A ball-screw module with its carriage running inside needs a rigid cover that keeps dust and fingers off the screw. Heights are from the module's underside: the cover lies on two 48 mm wide seats at 61.5 mm, one at each end, between end faces 568 mm apart, with M4 threads 18.5 mm either side of the middle, 50 mm from one face and 5 mm from the other. The module is mounted on its side, and its base has side walls up to 36 mm. The carriage has a 46 mm wide hump up to 59 mm, with the ball nut's flange up to 60 mm at one end; its arms leave sideways with their tops at 43 mm, then rise with inner faces 86 mm apart to a load at 69 mm. The machine has two more such axes, and together they use 1.7 m of cover; 60 machines are built a year.

The cover must pass through the space between the carriage's hump and its load, for the full length, without touching either. That is a constant section, and with about 100 m a year over the three axes I have it extruded in 6063-T6, then sawn, drilled and anodised.

The section is a 2.5 mm wall shaped like a low roof. Its flat top, 50 mm wide, lies on the seats and ends at 64 mm, which leaves 5 mm under the load for the screw heads. The slopes run down to skirts 84 mm apart outside, 1 mm from each arm. The skirts end at 44 mm, 1 mm above the arms. That leaves an 8 mm slot along each side, down to the base's walls. It is too narrow for a finger to reach the screw, 34 mm further in, but open it would let dust in: the upper slot lies straight above the screw. So a groove inside each skirt holds a brush strip by its flat back, 4.8 mm wide. The nylon bristles are 15.5 mm long and reach 10 mm below the skirt's edge, so that they overlap the base's wall by 2 mm. They pass it 3 mm further in, without touching it: falling dust lands on them, but a draught can still carry a little round their tips. The groove's lips end 5.5 mm above the arms, because at the skirt's edge the bristles would have only 1 mm to lie down in as an arm passes. Behind a passing arm they leave a wedge about 13 mm long open, where a little dust can still get in. Being 20 mm deep, the roof bears itself between its end screws.

The length is 567.4 mm, so it has 0.3 mm of play at each end face. Four 4.5 mm holes take the screws. The brush strips are cut to the cover's length and slid into their grooves after anodising, and the end faces keep them there.

CAD program (build123d, mm):

```python
"""X lid. z is up from the module's underside; x runs from the module's motor end, 12 mm before the first end face."""

import itertools
import math
from typing import NamedTuple
from build123d import *

RIGHT, LEFT, BACK, FRONT, UP, DOWN = (1, 0, 0), (-1, 0, 0), (0, 1, 0), (0, -1, 0), (0, 0, 1), (0, 0, -1)
STANDING = (Align.CENTER, Align.CENTER, Align.MIN)


def grid(xs, ys, zs):
    """Every point with one of these x, y and z."""
    return list(itertools.product(*(v if isinstance(v, (tuple, list, range)) else (v,) for v in (xs, ys, zs))))


def pair(half, middle=0):
    return middle - half, middle + half


THICK = 3.04
CLEAR = {3: 3.4, 4: 4.5, 5: 5.5, 6: 6.6, 8: 9, 16: 17.5}
CAB_H = 262
CAB_Z = 498
DECK_T = 15.88
DECK_UNDER = CAB_Z + CAB_H
DECK_Z = DECK_UNDER + DECK_T
COLUMN_D = 90
COLUMN_L = 643
COLUMN_Y = 191
COLUMN_TOP = DECK_Z + COLUMN_L
BRIDGE_T = 15.875
BRIDGE_Z = 1368
BRIDGE_Y = COLUMN_Y - COLUMN_D / 2 - BRIDGE_T
BASE_W = 94
FLOOR = 9
LID_W, LID_FLAT, LID_EDGE, LID_SHOULDER, LID_TOP, LID_T = 84, 50, 44, 52, 64, 2.5
LID_UNDER = LID_TOP - LID_T
AXIS_H = 40
FLANGE_T = 12
END_T = 10
END_BOSS = 10
LID_SCREW_Y, LID_SCREW_X = pair(18.5), 62
RAIL_Y = pair(28)
RAIL_PITCH = 25
LONG_RAIL_L = 405
BED_Z = FLOOR - 1
CARRIAGE_L = 110
CARRIAGE_W = 106
FLAG_SCREW_Z = 57
FLAG_W = 8
OVERRUN = 2
SENSOR_SCREW_X = pair(9.5)
SENSOR_Z = 14
BUFFER_T = 3.5
BUFFER_Y = 34.2
BUFFER_UP = 20
STOP_BLOCK = (12.7, 15.875, 27)
MOUNT_Y = pair(14.5)
HEAD_X = -72
Z_TOP = 1665
LINK_PITCH = 34
LINK_H = 24
LINKS_STRAIGHT = 9
LINKS_BENT = 10
LINK_TURN = 180 / LINKS_BENT
CHAIN_X, CHAIN_Y, CHAIN_Z = 238, 170, COLUMN_TOP + THICK + LINK_H / 2


def chain_pins():
    """Each pin of the chain, with the slope of the link that starts there."""
    x, z, slope, pins = CHAIN_X, CHAIN_Z, 180, []
    for turn in [0] * LINKS_STRAIGHT + [LINK_TURN] * LINKS_BENT + [0]:
        slope -= turn
        pins.append(Location((x, CHAIN_Y, z), (0, -slope, 0)))
        x, z = x + LINK_PITCH * math.cos(math.radians(slope)), z + LINK_PITCH * math.sin(math.radians(slope))
    return pins


*LINKS, CHAIN_END = chain_pins()
SHELF_Z = CHAIN_END.position.Z - LINK_H / 2
BRACKET_SCREWS = grid(pair(34), THICK, -24)


def at(point, way=UP, x=None):
    """The place at a point with z along a way."""
    return Location(Plane(origin=point, z_dir=way, x_dir=x or (BACK if way in (LEFT, RIGHT) else RIGHT)))


def wall_at(point, way):
    """The place on an upright face: z along the way, y upward."""
    return at(point, way, tuple(Vector(UP).cross(Vector(way))))


class Module(NamedTuple):
    """One ball screw module. first and drawn: the carriage's middle at the motor's end of its travel, and as drawn."""
    name: str
    length: float
    lead: float
    first: float
    travel: float
    drawn: float
    rail: float
    side: int
    mounts: tuple
    place: Location

    @property
    def end(self):
        return self.length - END_T

    @property
    def middle(self):
        return self.first + self.travel / 2

    @property
    def rail_holes(self):
        spans = self.rail // RAIL_PITCH - (self.rail % RAIL_PITCH < 15)
        return [RAIL_PITCH * (k - spans / 2) for k in range(spans + 1)]

    @property
    def rail_screws(self):
        return grid([self.middle + x for x in self.rail_holes], RAIL_Y, BED_Z)

    @property
    def mount_screws(self):
        return grid(self.mounts, MOUNT_Y, 0)

    @property
    def dowels(self):
        return grid((self.mounts[0], self.mounts[-1]), 0, 0)

    @property
    def buffers(self):
        faces = zip(pair((self.travel + CARRIAGE_L) / 2 + BUFFER_T, self.middle), (RIGHT, LEFT))
        return [self.place * at((x, y, FLOOR + BUFFER_UP), way) for x, way in faces for y in pair(BUFFER_Y)]

    @property
    def stop_blocks(self):
        """Where the travel runs right to the end plate, that carries the buffers itself."""
        ends = pair((self.travel + CARRIAGE_L + STOP_BLOCK[0]) / 2 + BUFFER_T, self.middle)
        return grid([x for x in ends if x < self.end], pair(BUFFER_Y), FLOOR)

    @property
    def sensors(self):
        return grid(pair((self.travel + FLAG_W) / 2 - OVERRUN, self.middle), self.side * BASE_W / 2, SENSOR_Z)

    @property
    def sensor_screws(self):
        return [(x + dx, y, z) for x, y, z in self.sensors for dx in SENSOR_SCREW_X]

    @property
    def lid_screws(self):
        return grid((LID_SCREW_X, self.end - END_BOSS / 2), LID_SCREW_Y, LID_TOP)

    @property
    def bracket_screws(self):
        return [(Z_TOP - SHELF_Z - z, x, FLOOR) for x, _, z in BRACKET_SCREWS if self.name == "Z"]

    @property
    def outward(self):
        return 0, self.side, 0

    @property
    def carriage(self):
        return self.place * Pos(self.drawn, 0, 0)

    @property
    def motor(self):
        return self.place * at((0, 0, AXIS_H), RIGHT, (0, 0, -self.side))

    @property
    def flag(self):
        return self.carriage * wall_at((0, self.side * CARRIAGE_W / 2, FLAG_SCREW_Z), self.outward)

    def on_axis(self, x):
        return self.place * at((x, 0, AXIS_H), RIGHT)

    def way(self, local):
        return tuple(round(v) for v in (self.place * Pos(local)).position - self.place.position)

    def seen_from(self, place, points):
        return [tuple(round(v, 3) for v in (place.inverse() * self.place * Pos(p)).position) for p in points]


X_MOTOR = -298
XY_TRAVEL = 308
X_AXIS = Module("X", 590, 10, 146, XY_TRAVEL, HEAD_X - X_MOTOR, LONG_RAIL_L, 1, (100, 298, 496), at((X_MOTOR, BRIDGE_Y, BRIDGE_Z), FRONT, RIGHT))


def bosses(points, way, d, length, mode=Mode.ADD):
    if points:
        with Locations(*[at(p, way) for p in points]):
            Cylinder(d / 2, length, align=STANDING, mode=mode)


def holes(points, way, d, depth):
    bosses(points, way, d, depth, Mode.SUBTRACT)


def symmetric(half):
    """An outline from its right half."""
    return [*half, *((-x, y) for x, y in reversed(half) if x)]


def outline(points):
    with BuildSketch() as sketch:
        Polygon(*points, align=None)
    return sketch.sketch


def along_x(points, start, end, mode=Mode.ADD):
    """Extrudes an outline of (y, z)."""
    extrude(Plane.YZ.offset(start) * outline(points), end - start, dir=RIGHT, mode=mode)


# Holds a brush strip by its flat back, 4.8 x 1; y and z from the inner corner of roof and skirt
BRUSH_GROOVE = [(-5.1, 3.6), (-5.1, -2.2), (-3, -2.2), (-3, -1.2), (-4.1, -1.2), (-4.1, 0), (1.1, 0), (1.1, -1.2), (0, -1.2)]
LID_SECTION = symmetric([(LID_FLAT / 2 - 0.8, LID_UNDER), *((LID_W / 2 - LID_T + y, LID_SHOULDER - 1.3 + z) for y, z in BRUSH_GROOVE), (LID_W / 2 - LID_T, LID_EDGE),
                         (LID_W / 2, LID_EDGE), (LID_W / 2, LID_SHOULDER), (LID_FLAT / 2, LID_TOP)])
m = X_AXIS

with BuildPart() as part:
    along_x(LID_SECTION, FLANGE_T + 0.3, m.end - 0.3)
    holes(m.lid_screws, DOWN, CLEAR[4], LID_T)

result = part.part
```
